This shaft carries the rotor of a stepping motor and ends in a brake. Positions are from the mounting face, positive to the rear.

- Customer's coupling: 14 mm bore, between -37 and the face of the motor's fixed pilot at -1.6, with a 5 x 5 x 25 key centred at -22.
- Two 6202 bearings, bore 15 mm, at 3 to 14 and 63.5 to 74.5. Their inner rings need a shoulder of at least 19.2 mm.
- A support washer, 15 x 21 x 1.5 mm, behind the front bearing.
- Rotor pack, bore 18 mm, from 18.75 to 60.75, pressed on from the front. Its north and south steel cores both touch the shaft.
- Brake hub, bore 12 mm, from 80 to 94, with a 4 x 4 x 12 key centred at 87.5.

Loads: 220 N sideways at -20, 60 N along the axis, and 7 Nm from the brake to the coupling. Rotor and bearings must run true to hundredths of a millimetre. 20,000 a year.

The cores of both polarities sit on the shaft, so a magnetic steel would short the magnets. Stainless 303 is close to non-magnetic and turns well.

The steps follow the order of fitting. From the front, the pack slides over the 15 mm journal and presses onto an 18.02 mm seat, up to a 20 mm collar. That collar also supports the rear bearing. The front end of the pack's seat is only 18 mm, too low a shoulder for a 6202, and the washer makes up the height. Behind the rear bearing the shaft drops to 11.97 mm for the hub and ends at 96.

The side load gives 220 × 23 = 5,060 Nmm at the front bearing, 19 MPa in the 14 mm section. The brake's 7 Nm gives 21 MPa in the 12 mm end, before the key seat is counted.

Round-ended key seats, 3 and 2.5 mm deep, are 0.02 mm narrow so that they grip the keys. Centre holes at both ends allow all seats to be ground on one axis.

The part in FreeCAD (millimetres):

```python
"""Shaft."""

import math
import FreeCAD as App
import Part
from FreeCAD import Vector

FRONT_L, STACK_L, REAR_L = 17, 45.5, 17
FLOOR_T = 3
CORE_L = 9.5
CORE_BORE = 18
MAGNET_T = 2
BEARING_BORE = 15
BEARING_W = 11
COLLAR_D = 20
WASHER_T = 1.5
WAVE_H = 2
JOURNAL_D = BEARING_BORE + 0.005
CORE_SEAT_D = CORE_BORE + 0.02
SHAFT_D, SHAFT_OUT, SHAFT_END, CHAMFER, CENTRE_DEPTH = 14, 37, 96, 0.5, 3
OUTPUT_KEY = (5, 25, 3, -22)  # width, length, depth, middle along Z; both seats open to +X
HUB_KEY = (4, 12, 2.5, 87.5)
KEY_GRIP = 0.02  # seats to P9
HUB_BORE = 12
HUB_SEAT_D = HUB_BORE - 0.03
X_REAR = FRONT_L + STACK_L
X_COVER = X_REAR + REAR_L
X_MID = FRONT_L + STACK_L / 2
X_CORES = [X_MID - 2 * CORE_L - MAGNET_T, X_MID - CORE_L, X_MID, X_MID + CORE_L + MAGNET_T]
X_COLLAR = X_CORES[-1] + CORE_L
X_WAVE = X_COVER - FLOOR_T - WAVE_H
X_BEARINGS = [FLOOR_T, X_WAVE - BEARING_W]
X_WASHER = FLOOR_T + BEARING_W
SHAFT_STEPS = [  # diameter, from, to
    (SHAFT_D, -SHAFT_OUT, FLOOR_T),
    (JOURNAL_D, FLOOR_T, X_WASHER + WASHER_T),
    (CORE_SEAT_D, X_WASHER + WASHER_T, X_COLLAR),
    (COLLAR_D, X_COLLAR, X_BEARINGS[1]),
    (JOURNAL_D, X_BEARINGS[1], X_WAVE),
    (HUB_SEAT_D, X_WAVE, SHAFT_END)]


def lean(height, angle):
    return height * math.tan(math.radians(angle))


def rim(shape, z):
    """The widest circular edge at height z."""
    circles = [e for e in shape.Edges
               if isinstance(e.Curve, Part.Circle) and abs(e.Curve.Center.z - z) < 1e-4]
    return max(circles, key=lambda e: e.Curve.Radius)


def slot(x, width, length, middle, height):
    """A round-ended slot along Z, from x upwards along X."""
    r = width / 2
    low, high = middle - length / 2, middle + length / 2
    a, b = Vector(x, -r, low + r), Vector(x, -r, high - r)
    c, d = Vector(x, r, high - r), Vector(x, r, low + r)
    outline = Part.Wire([
        Part.LineSegment(a, b).toShape(),
        Part.Arc(b, Vector(x, 0, high), c).toShape(),
        Part.LineSegment(c, d).toShape(),
        Part.Arc(d, Vector(x, 0, low), a).toShape()])
    return Part.Face(outline).extrude(Vector(height, 0, 0))


steps = [Part.makeCylinder(diameter / 2, end - start, Vector(0, 0, start))
         for diameter, start, end in SHAFT_STEPS]
shaft = steps[0].multiFuse(steps[1:]).removeSplitter()
shaft = shaft.makeChamfer(CHAMFER, [rim(shaft, -SHAFT_OUT), rim(shaft, SHAFT_END)])
shaft = shaft.makeChamfer(CHAMFER / 2, [rim(shaft, start) for _, start, _ in SHAFT_STEPS[1:]])

cuts = [  # centre holes
    Part.makeCone(lean(CENTRE_DEPTH, 30), 0, CENTRE_DEPTH, Vector(0, 0, -SHAFT_OUT)),
    Part.makeCone(lean(CENTRE_DEPTH, 30), 0, CENTRE_DEPTH, Vector(0, 0, SHAFT_END), Vector(0, 0, -1))]
for width, length, depth, middle, diameter in ((*OUTPUT_KEY, SHAFT_D), (*HUB_KEY, HUB_BORE)):
    cuts.append(slot(diameter / 2 - depth, width - KEY_GRIP, length, middle, width))
for tool in cuts:
    shaft = shaft.cut(tool)

result = shaft
Part.show(result)
```
